Holds two AA cells side by side on top of a small robot car, where pupils push them in and pull them out by hand. 100,000 a year.

- Cells: up to 14.5 x 50.5, together 0.5 N, lying in opposite directions.
- Contacts at both ends of each cell, on its axis: eyelets with a 3 mm shank, set outside to 5.2 across. A plus contact takes 0.8 of length and a pressed spring about 2.5; each spring pushes with 3.5 N.
- Two 1.3 mm leads leave through one end, between the cells.
- Underneath: a flat board 57 wide along the cells, a tape pad 20 x 50, and two 3.2 holes 13 apart across the cells, centred.
- The tops of the cells must stay free, so that fingers can reach them.

Cells that snap in by hand need walls that bend many times, so this is polypropylene.

The troughs follow the cell's 14.5 mm. Four grips, two along each side, curve in over the cells to a height of 13.3 mm. With one cell in place, the gap for the other is 13.1 mm, so a full-size cell bends the grips 1.4 mm as it passes. They thin from 1.2 mm to under 0.9 mm at the tip, which spreads the bend. Between and beyond them the side wall stops at half the cell's height, for fingers.

The mould's steel comes up through windows in the floor to form the undercut of the grips. A hollow under the middle ridge avoids a thick lump. Left solid, the bottom outer corners between and beyond the windows would be up to 3.7 mm thick, three times the side wall, so they would cool slowly and sink. They are hollowed from below as well, which leaves walls of about 1.2 mm, and about 2 mm where these meet. A web of at least 1.2 mm stays beside each window, to hold the ends of the wall that carries the grip. The hollows begin 10.5 mm from the middle, clear of the tape.

The end walls stand 53.8 mm apart at the contacts: 50.5 for the cell, 0.8 and 2.5. Each eyelet gets a 3.2 mm hole and a shallow dish outside for its spread end. Lower 3 mm holes let the leads out. The whole is 57 x 31.4 x 13.6 mm.

The model, in FreeCAD:

```python
"""Holder tray."""

import math

import FreeCAD as App
import Part
from FreeCAD import Vector

DRAFT = 0.6  # on moulded walls; the end walls' outer faces and short faces have none
SLOPE = math.tan(math.radians(DRAFT))
CELL_D, TRAY_L, TRAY_H, TRAY_WALL, TRAY_END, TRAY_CORNER = 14.5, 57, 13.6, 1.2, 1.7, 3.5
TRAY_W = 2 * (CELL_D + TRAY_WALL)
CELL_Z, RIDGE_H = 8.25, 5.5
RIDGE_HOLLOW = (5, 3.1, 34)  # width, height and lean of the groove under the ridge
CORNER_FROM = 10.5  # the hollows in the bottom outer corners begin here, clear of the tape
GRIP_FROM, GRIP_TO, GRIP_H, GRIP_LEAN, GRIP_R = 7, 21.5, 13.3, (2.5, 1), 2
GRIP_BACK_R = 7.2  # its back curves in faster than the cell, so that it thins to 0.85 at its tip
GRIP_WINDOW, WINDOW_R, SHUT_OFF = 2.3, 0.8, 3  # window in the floor under each grip for the mould's steel, its corners and angle
FIXING_X, FIXING_HOLE = 6.5, 3.2
OUTLET_AT, OUTLET = (3.8, 4), 3
DISH_D, DISH_DEPTH = 7.4, 0.3  # outside, round each eyelet
EYELET_HOLE = 3.2
SIDES = (-1, 1)  # either side of the middle


def extrude_both(face, amount):
    """Extrude a face by the vector amount, each way."""
    return face.translated(amount * -1).extrude(amount * 2)


def polygon(points):
    return Part.Face(Part.makePolygon(points + points[:1]))


def tapered_box(x, y, width, length, height, taper):
    """A block centred on x, y that stands on the XY plane and narrows upwards."""
    sections = []
    for z in (0, height):
        inset = z * math.tan(math.radians(taper))
        dx, dy = width / 2 - inset, length / 2 - inset
        corners = [Vector(x + i * dx, y + j * dy, z) for i, j in ((-1, -1), (1, -1), (1, 1), (-1, 1))]
        sections.append(Part.makePolygon(corners + corners[:1]))
    return Part.makeLoft(sections, True, True)


def rounded_rectangle(x, y, z, width, length, radius):
    """A wire centred on x, y, z."""
    dx, dy = width / 2 - radius, length / 2 - radius
    arcs = []
    for i, j, start in ((1, 1, 0), (-1, 1, 90), (-1, -1, 180), (1, -1, 270)):
        points = []
        for angle in (start, start + 45, start + 90):
            a = math.radians(angle)
            points.append(Vector(x + i * dx + radius * math.cos(a), y + j * dy + radius * math.sin(a), z))
        arcs.append(points)
    edges = []
    for n, points in enumerate(arcs):
        edges.append(Part.Arc(*points).toShape())
        edges.append(Part.LineSegment(points[2], arcs[(n + 1) % 4][0]).toShape())
    return Part.Wire(edges)


def tray_section():
    """Across the two troughs, with the side walls curving in over the cells."""
    foot = TRAY_W / 2 - SLOPE * CELL_Z
    rise = GRIP_H - CELL_Z
    back_x, back_angle = TRAY_W / 2 - GRIP_BACK_R, math.asin(rise / GRIP_BACK_R)
    tip = CELL_D / 2 + math.sqrt((CELL_D / 2) ** 2 - rise ** 2)
    ridge = CELL_D / 2 - math.sqrt((CELL_D / 2) ** 2 - (CELL_Z - RIDGE_H) ** 2)
    halves = []
    for side in SIDES:
        wall = Vector(side * TRAY_W / 2, 0, CELL_Z)
        back_mid, back_end = [
            Vector(side * (back_x + GRIP_BACK_R * math.cos(a)), 0, CELL_Z + GRIP_BACK_R * math.sin(a))
            for a in (back_angle / 2, back_angle)
        ]
        front = Vector(side * tip, 0, GRIP_H)
        trough = Vector(side * CELL_D / 2, 0, CELL_Z - CELL_D / 2)
        halves.append([
            Part.LineSegment(Vector(side * foot, 0, 0), wall).toShape(),
            Part.Arc(wall, back_mid, back_end).toShape(),
            Part.LineSegment(back_end, front).toShape(),
            Part.Arc(front, trough, Vector(side * ridge, 0, RIDGE_H)).toShape(),
        ])
    left, right = halves
    bottom = Part.LineSegment(Vector(-foot, 0, 0), Vector(foot, 0, 0)).toShape()
    middle = Part.LineSegment(Vector(ridge, 0, RIDGE_H), Vector(-ridge, 0, RIDGE_H)).toShape()
    return Part.Face(Part.Wire([bottom, *right, middle, *left[::-1]]))


def tray_side():
    """The side wall seen from the front, with the two grips that hold a cell in."""
    grip = [(GRIP_TO, CELL_Z), (GRIP_TO - GRIP_LEAN[1], GRIP_H), (GRIP_FROM + GRIP_LEAN[0], GRIP_H), (GRIP_FROM, CELL_Z)]
    half = [(TRAY_L / 2, 0), (TRAY_L / 2, CELL_Z), *grip]
    outline = half + [(-y, z) for y, z in half[::-1]]
    side = extrude_both(polygon([Vector(0, y, z) for y, z in outline]), Vector(TRAY_W, 0, 0))
    corners = [e for e in side.Edges if e.BoundBox.XLength > TRAY_W and abs(e.CenterOfMass.y) < GRIP_TO + 1]
    return side.makeFillet(GRIP_R, corners)


def grip_windows(height=CELL_Z):
    """The room under the four grips, from the holder's underside up."""
    shut = math.tan(math.radians(SHUT_OFF))
    sections = []
    for z in (0, height):
        inner, outer = CELL_D - GRIP_WINDOW - shut * (GRIP_H - z), CELL_D + SLOPE * (CELL_Z - z)
        length = GRIP_TO - GRIP_FROM + 2 * WINDOW_R + 2 * shut * (CELL_Z - z)
        sections.append(rounded_rectangle((inner + outer) / 2, (GRIP_FROM + GRIP_TO) / 2, z, outer - inner, length, WINDOW_R))
    window = Part.makeLoft(sections, True, True)
    pair = [window, window.mirror(Vector(0, 0, 0), Vector(0, 1, 0))]
    return pair + [w.mirror(Vector(0, 0, 0), Vector(1, 0, 0)) for w in pair]


def ridge_hollow():
    width, height, lean = RIDGE_HOLLOW
    return tapered_box(0, 0, width, TRAY_L - 2 * TRAY_END, height, lean)


def corner_hollows():
    """The room in the bottom outer corners, between and beyond the windows, with a web left beside each window."""
    past = WINDOW_R + math.tan(math.radians(SHUT_OFF)) * CELL_Z + TRAY_WALL  # from a grip's end, over its window's end and the web
    near, far, inside = GRIP_FROM - past, GRIP_TO + past, TRAY_L / 2 - TRAY_END
    hollows = []
    for side in SIDES:
        # the troughs and their wall stay
        trough = Part.makeCylinder(CELL_D / 2 + TRAY_WALL, TRAY_L, Vector(side * CELL_D / 2, -TRAY_L / 2, CELL_Z), Vector(0, 1, 0))
        for start, stop in ((-inside, -far), (-near, near), (far, inside)):
            x, y = side * (CORNER_FROM + CELL_D) / 2, (start + stop) / 2
            block = tapered_box(x, y, CELL_D - CORNER_FROM, stop - start, CELL_Z, DRAFT)
            hollows += block.cut(trough).Solids
    return hollows


def between_end_walls():
    inside = TRAY_L / 2 - TRAY_END
    outline = [(-inside, 0), (inside, 0), (inside + SLOPE * TRAY_H, TRAY_H), (-inside - SLOPE * TRAY_H, TRAY_H)]
    return extrude_both(polygon([Vector(0, y, z) for y, z in outline]), Vector(TRAY_W, 0, 0))


def end_wall_holes():
    holes = []
    for side in SIDES:
        for x, z, diameter in ((CELL_D / 2, CELL_Z, EYELET_HOLE), (*OUTLET_AT, OUTLET)):
            holes.append(Part.makeCylinder(diameter / 2, TRAY_L, Vector(side * x, -TRAY_L / 2, z), Vector(0, 1, 0)))
    return holes


end, foot, top = TRAY_L / 2, TRAY_W / 2 - SLOPE * CELL_Z, TRAY_W / 2 - SLOPE * (TRAY_H - CELL_Z)
windows, hollow, corners = grip_windows(), ridge_hollow(), corner_hollows()

outline = [(-foot, 0), (foot, 0), (TRAY_W / 2, CELL_Z), (top, TRAY_H), (-top, TRAY_H), (-TRAY_W / 2, CELL_Z)]
walls = extrude_both(polygon([Vector(x, 0, z) for x, z in outline]), Vector(0, end, 0))
walls = walls.makeFillet(TRAY_CORNER, [e for e in walls.Edges if e.BoundBox.YLength > end and e.CenterOfMass.z > TRAY_H - 0.01])
walls = walls.cut(between_end_walls())
walls = walls.cut(end_wall_holes())
dishes = [
    Part.makeCylinder(DISH_D / 2, 2 * DISH_DEPTH, Vector(cell * CELL_D / 2, side * end - DISH_DEPTH, CELL_Z), Vector(0, 1, 0))
    for cell in SIDES
    for side in SIDES
]
walls = walls.cut(dishes)

tray = extrude_both(tray_section(), Vector(0, end - 1, 0))
tray = tray.common(tray_side())
tray = tray.cut(windows)
tray = tray.fuse(walls.Solids).removeSplitter()
tray = tray.cut(hollow)
tray = tray.cut(corners)
tray = tray.cut([Part.makeCylinder(FIXING_HOLE / 2, CELL_Z, Vector(side * FIXING_X, 0, 0)) for side in SIDES])

result = tray.removeSplitter()
Part.show(result)
```
